The lid of a delivery robot is a thin formed ABS skin, open below. Design the sheet that closes its underside. Datum: robot's centre, x rearward, y sideways. Inside the skin there is room from x −142 to 323 and to y ±252, with the rear bowed 1,300 mm and the sides 7,000 mm in plan, and rear corners of 69 mm; in these corners the skin's rounded top edge takes up to 4 mm of that room at the height of your sheet's top. Ribs are bonded to your sheet's top, and a sponge seal to its flat underside; the seal runs over a tub's rim, 370 × 452 mm outside, centred at x 65. Hinge screws, M5, pass at (260 and 278, ±102) into metal on both sides. A striker's M4 legs pass at (−133, ±12), and an M4 screw at (−133, −60). Metal bars and ribs take the latch's and hinge's loads; the seal pushes with about 3 kPa. Sun heats the lid. 300 a year.

The underside must be flat for the seal, and the heavy loads go elsewhere, so a plain sheet will do. I use 3 mm ABS: it grows with the ABS skin in the sun and bonds to the same ribs. A CNC router cuts outline and holes in one clamping without a special tool; a laser would melt the edges and drive hydrogen cyanide out of the ABS.

The sheet runs from x −140 to 318 and to y ±247. It covers the tub's rim with more than 15 mm to spare on every side, so the seal lies on flat sheet throughout. It keeps about 2 mm from the skin in front and 5 mm at sides and rear, but only about 1 mm at the rear corners, where the skin's rounded top edge comes down to it. The skin is bonded on last and can find its own place; if it touches at a corner, the sheet's top edge is filed back there.

The seal's 3 kPa would still bow an open span, which is why ribs belong over the seal's side runs. The four hinge holes are 5.5 mm and the three front holes 4.5 mm. That clearance lets lid and striker be set before tightening.

The model, in FreeCAD:

```python
"""Lid liner. x and y start at the robot's centre, and z at the floor: the sheet lies at 675 to 678."""

import math
import FreeCAD as App
import Part
from FreeCAD import Vector

WALL = 3  # the sheet's thickness
HALF_WIDTH, NOSE_X, TAIL_X, BELLY_Z = 264, 357, 342, 380  # the body where it is fullest
SIDE_LEAN_R, NOSE_LEAN_R, TAIL_LEAN_R = 5200, 1900, 2900  # the walls curve in above and below
SIDE_BOW_R, NOSE_BOW_R, TAIL_BOW_R = 7000, 1000, 1300  # and bow out in plan
NOSE_CORNER_R, TAIL_CORNER_R = 80, 72
STRIKER_X = -133
STRIKER_Y = 12
CLEAR = {2.5: 2.9, 3: 3.4, 4: 4.5, 5: 5.5, 6: 6.6, 8: 9}  # clearance holes
FAR = 900
LINER_Z = 675
LINER_INSET = 8.5
LINER_X0 = -140
LINER_TOP = LINER_Z + WALL
NECK_SCREWS_X = (260, 278)
SPAR_Y = 102
SHUT_SWITCH = (STRIKER_X, -60)
SIDES = (-1, 1)


def pegs(spots, way, d, length):
    """Round pegs that start at the spots and run along way."""
    return [Part.makeCylinder(d / 2, length, spot, way) for spot in spots]


def level(spots, z):
    return [Vector(x, y, z) for x, y in spots]


def plan_arcs(z, inset=0):
    """The plan at height z: half width, and for nose and tail the corner's start, middle and end and the tip."""
    lean = (z - BELLY_Z) ** 2 / 2
    half, side_r, ends = HALF_WIDTH - lean / SIDE_LEAN_R - inset, SIDE_BOW_R - inset, []
    for way, tip, lean_r, bow_r, corner_r in (
        (-1, NOSE_X, NOSE_LEAN_R, NOSE_BOW_R, NOSE_CORNER_R),
        (1, TAIL_X, TAIL_LEAN_R, TAIL_BOW_R, TAIL_CORNER_R),
    ):
        tip, bow_r, corner_r = tip - lean / lean_r - inset, bow_r - inset, corner_r - inset
        side_centre, end_centre = Vector(0, half - side_r, 0), Vector(tip - bow_r, 0, 0)
        span = end_centre - side_centre
        along = ((side_r - corner_r) ** 2 - (bow_r - corner_r) ** 2 + span.Length**2) / (2 * span.Length)
        across = math.sqrt((side_r - corner_r) ** 2 - along**2)
        centre = side_centre + span * (along / span.Length) + Vector(span.y, -span.x, 0) * (across / span.Length)
        a, b = (centre - side_centre).normalize(), (centre - end_centre).normalize()
        spots = [centre + n * corner_r for n in (a, (a + b).normalize(), b)] + [Vector(tip, 0, 0)]
        ends.append([Vector(way * p.x, p.y, z) for p in spots])
    return half, *ends


def outline(z, inset=0):
    """Eight tangent arcs: two sides, nose, tail and four corners."""
    half, nose, tail = plan_arcs(z, inset)
    left = lambda *spots: [Vector(p.x, -p.y, p.z) for p in spots]
    side = [tail[0], Vector(0, half, z), nose[0]]
    arcs = [
        side,
        nose[:3],
        [nose[2], nose[3], *left(nose[2])],
        left(*nose[2::-1]),
        left(*side[::-1]),
        left(*tail[:3]),
        [*left(tail[2]), tail[3], tail[2]],
        tail[2::-1],
    ]
    return Part.Wire([Part.Arc(*a).toShape() for a in arcs])


LID_SCREWS = [(x, side * SPAR_Y) for side in SIDES for x in NECK_SCREWS_X]

sheet = Part.Face(outline(LINER_TOP, LINER_INSET)).extrude(Vector(0, 0, -WALL))
part = sheet.common(Part.makeBox(FAR, FAR, FAR, Vector(LINER_X0, -FAR / 2, 0)))

up = Vector(0, 0, 1)
holes = pegs(level(LID_SCREWS, LINER_Z), up, CLEAR[5], WALL)
holes += pegs(level([*[(STRIKER_X, side * STRIKER_Y) for side in SIDES], SHUT_SWITCH], LINER_Z), up, CLEAR[4], WALL)

result = part.cut(holes)
Part.show(result)
```
